Please design the crosspiece that closes the front of a drone's frame and keeps its two decks apart. Take the middle of its front face as datum. The decks' inner faces lie 43 mm above and below. Their M4 screws come in from above and below, 14 mm behind the front face, at 78 and 108 mm to either side. The outer two at the bottom also hold a guard tube.

Side members leave 234 mm between them. A nose bracket lies against the front face and needs M4 threads at (±95, ±16). It carries a 0.48 kg radar whose centre is 137 mm ahead; at full thrust with an empty tank everything weighs up to 3.9 times as much. Sensor cables pass through two grommets at (±22, 0), made for 25 mm holes in a 2.5 mm wall. Water and spray get in here. Yearly need: 4,000.

Screws arrive from above and below and a bracket from the front, which asks for three flat faces: a channel, open to the rear so that cables and nuts can be reached. Extruded 6063-T6 gives that section directly, and a length needs only sawing, drilling and tapping.

The channel is 86 mm high and 25 mm deep. Its flanges are 5 mm thick, so an M4 screw finds 5 mm of thread without an insert. The web is 2.5 mm, as the grommets require. That is too thin to tap for the bracket, so its four holes are 5.4 mm, for self-clinching nuts.

The radar's moment is small: 0.48 × 38.3 × 0.137 = 2.5 N m at full thrust. Two rows of screws, 32 mm apart in height, take it with about 40 N a screw. At 233 mm long the beam has 0.5 mm free at each end, so saw tolerance can't push the side members apart.

CAD program (build123d, mm):

```python
"""Front beam."""

from math import radians, tan
from build123d import *

ARM_Z = 552
CLINCH_HOLE = {3: 4.2, 4: 5.4, 5: 6.4}  # self-clinching nuts and standoffs, by thread
FRAME_X = 142
BEAM_H, BEAM_W, BEAM_WEB, BEAM_FLANGE, BEAM_LINE = 86, 25, 2.5, 5, 14
CROSS_BEAM_L = 2 * (FRAME_X - BEAM_W) - 1
NOSE_SCREW = (95, 16)
NOSE_DOOR = 22
BAR_X = 108
ADD = Mode.ADD
CUT = Mode.SUBTRACT
Y = Vector(0, 1, 0)
Z = Vector(0, 0, 1)
BOTH = (-1, 1)


def four(x, y):
    return [(-x, -y), (x, -y), (x, y), (-x, y)]


def sketch(corners, inset=0):
    """A face through corners (u, v) or (u, v, radius), drawn in by inset."""
    if sum(a[0] * b[1] - a[1] * b[0] for a, b in zip(corners, corners[1:] + corners[:1])) < 0:
        corners = corners[::-1]
    points, moved, radii = [Vector(c[:2]) for c in corners], [], []
    for k, (point, corner) in enumerate(zip(points, corners)):
        a, b = (point - points[k - 1]).normalized(), (points[(k + 1) % len(points)] - point).normalized()
        moved.append(point + Z.cross(a + b) * (inset / (1 + a.dot(b))))
        radii.append(corner[2] - (inset if a.cross(b).Z > 0 else -inset) if len(corner) > 2 and corner[2] else 0)
    with BuildSketch() as face:
        Polygon(*moved, align=None)
        for point, r in zip(moved, radii):
            if r > 0:
                fillet(face.vertices().sort_by_distance(point)[0], r)
    return face.sketch.face()


def pad(corners, start, end, draft=0, on=Plane.XY, inset=0, edge=0, mode=ADD):
    """An extrusion that narrows by its draft toward its end, where its edge may be rounded."""
    h, foot = abs(end - start), Pos(0, 0, start) * sketch(corners, inset)
    with BuildPart() as feature:
        if draft:
            loft([foot, Pos(0, 0, end) * sketch(corners, inset + h * tan(radians(draft)))], ruled=True)
        else:
            extrude(foot, h, dir=Z if end > start else -Z)
        if edge:
            fillet(feature.faces().sort_by(Axis.Z)[-1 if end > start else 0].edges(), edge)
    add(on.location * feature.part, mode=mode)


def turned(profile, on=Plane.XY, arc=360, mode=ADD):
    """A profile (r, z) revolved about the plane's normal."""
    revolve(on.location * (Plane.XZ * sketch(profile)), Axis(on.origin, on.z_dir), arc, mode=mode)


def hole(at, along, d, depth, tap=0, ream=False, sink=0, pitch=0):
    """A machined hole; tap is the depth of its thread, pitch that of a fine one, sink the width of its countersink."""
    return {"at": tuple(at), "along": tuple(along), "d": d, "depth": depth, "tap": tap, "ream": ream, "sink": sink, "pitch": pitch}


TAP_DRILL = {3: 2.5, 4: 3.3, 5: 4.2, 6: 5, 10: 8.5}


def tap_drill(h):
    return h["d"] - h["pitch"] if h["pitch"] else TAP_DRILL[h["d"]]


def drill(holes):
    for h in holes:
        r, core = h["d"] / 2, (tap_drill(h) if h["tap"] else h["d"]) / 2
        thread = [(r, h["tap"]), (core, h["tap"])] if h["tap"] else []
        mouth = [(h["sink"] / 2, 0), (r, h["sink"] / 2 - r)] if h["sink"] else [(r, 0)]
        turned([(0, 0), *mouth, *thread, (core, h["depth"]), (0, h["depth"] + 0.6 * core)], Plane(h["at"], z_dir=h["along"]), mode=CUT)


SIDE = Plane.YZ  # u = y, v = z, normal +x
CROSS_ROW = (-BAR_X, -78, 78, BAR_X)
BEAM_SECTION = [(y, s * z, r) for s in BOTH for y, z, r in [(0, BEAM_H / 2, 1), (-BEAM_W, BEAM_H / 2, 1), (-BEAM_W, BEAM_H / 2 - BEAM_FLANGE, 1),
                                                             (-BEAM_WEB, BEAM_H / 2 - BEAM_FLANGE, 2)][::-s]]


def flange_holes(row, d, sides=BOTH, tap=0):
    return [hole((x, -BEAM_LINE, s * BEAM_H / 2), Z * -s, d, 9, tap) for s in sides for x in row]


def web_holes(spots, d):
    return [hole((x, 0, z - ARM_Z), -Y, d, 7) for x, z in spots]


NOSE_SCREWS = [(x, ARM_Z + z) for x, z in four(*NOSE_SCREW)]
FRONT_BEAM_HOLES = flange_holes(CROSS_ROW, 4, tap=7) + web_holes(NOSE_SCREWS, CLINCH_HOLE[4]) + web_holes([(s * NOSE_DOOR, ARM_Z) for s in BOTH], 25)
length = CROSS_BEAM_L
holes = FRONT_BEAM_HOLES

with BuildPart() as p:
    pad(BEAM_SECTION, -length / 2, length / 2, on=SIDE)
    drill(holes)

result = p.part
```
